Behind a drone's nose cover, a front radar, a camera and two lamps need one common mount that keeps them aimed. From its centre, four posts for 2.9 mm tapping screws stand at (±36, ±47) mm. The radar takes M4 screws at (±28, 22) and has its socket at (0, 22); the camera takes M4 at (±17, −24), with its socket at (0, −24). Each lamp gives off up to 8 W, takes one M4 screw at (±64, −21) and has its socket at (±64, −7). All the sockets face the mount, and their plugs come from behind. The cover leaves 205 mm of width and 107 mm of height. Together the units weigh 0.2 kg and see 1.8 g. The space is sealed and dry. Yearly number: 2,000.

Everything bolts to one plane, so a flat plate is enough, and laser cutting places all the holes in one setting. At 2,000 a year it needs no tool of its own.

I choose aluminium over plastic for the lamps: the sheet spreads their heat inside a closed housing. At 1.5 mm it has little to carry, since 0.2 kg at 1.8 g is only 3.5 N over four posts.

The outline is 176 × 104 mm with 24 mm corners. It reaches past the lamps at each end and stays 1.5 mm inside the height that the cover leaves.

Post holes are 3.4 mm and unit holes 4.5 mm, so each unit can be squared up before its screws are tightened. Behind every socket a 12 mm hole lets the plug through.

The part in FreeCAD (millimetres):

```python
"""Sensor plate."""

import FreeCAD as App
import Part
from FreeCAD import Vector

SENSOR_W = 176
SENSOR_H = 104
SENSOR_T = 1.5
SENSOR_POSTS = [(x, y) for x in (-36, 36) for y in (-47, 47)]
RADAR_SCREW = 28
RADAR_Y = 22
CAMERA_Y = -24
CAMERA_SCREW = 17
LAMP_X = 64
LAMP_Y = -14
CLEAR = {3: 3.4, 4: 4.5, 5: 5.5, 6: 6.6, 8: 8.2}


def rounded(width, height, radius, z=0):
    """Rounded rectangle at height z."""
    x, y = width / 2, height / 2
    cx, cy = x - radius, y - radius
    up = Vector(0, 0, 1)
    return Part.Face(Part.Wire([
        Part.makeLine(Vector(x, -cy, z), Vector(x, cy, z)),
        Part.makeCircle(radius, Vector(cx, cy, z), up, 0, 90),
        Part.makeLine(Vector(cx, y, z), Vector(-cx, y, z)),
        Part.makeCircle(radius, Vector(-cx, cy, z), up, 90, 180),
        Part.makeLine(Vector(-x, cy, z), Vector(-x, -cy, z)),
        Part.makeCircle(radius, Vector(-cx, -cy, z), up, 180, 270),
        Part.makeLine(Vector(-cx, -y, z), Vector(cx, -y, z)),
        Part.makeCircle(radius, Vector(cx, -cy, z), up, 270, 360),
    ]))


def circles(d, z=0, at=((0, 0),)):
    """Circles at height z."""
    return [Part.Face(Part.Wire(Part.makeCircle(d / 2, Vector(x, y, z)))) for x, y in at]


SENSOR_SCREWS = [(-RADAR_SCREW, RADAR_Y), (RADAR_SCREW, RADAR_Y), (-CAMERA_SCREW, CAMERA_Y), (CAMERA_SCREW, CAMERA_Y), (LAMP_X, LAMP_Y - 7), (-LAMP_X, LAMP_Y - 7)]
SENSOR_LEADS = [(0, RADAR_Y), (0, CAMERA_Y), (LAMP_X, LAMP_Y + 7), (-LAMP_X, LAMP_Y + 7)]

part = rounded(SENSOR_W, SENSOR_H, 24).extrude(Vector(0, 0, SENSOR_T))
for d, places in ((CLEAR[3], SENSOR_POSTS), (CLEAR[4], SENSOR_SCREWS), (12, SENSOR_LEADS)):
    part = part.cut([c.extrude(Vector(0, 0, SENSOR_T)) for c in circles(d, 0, places)])

result = part
Part.show(result)
```
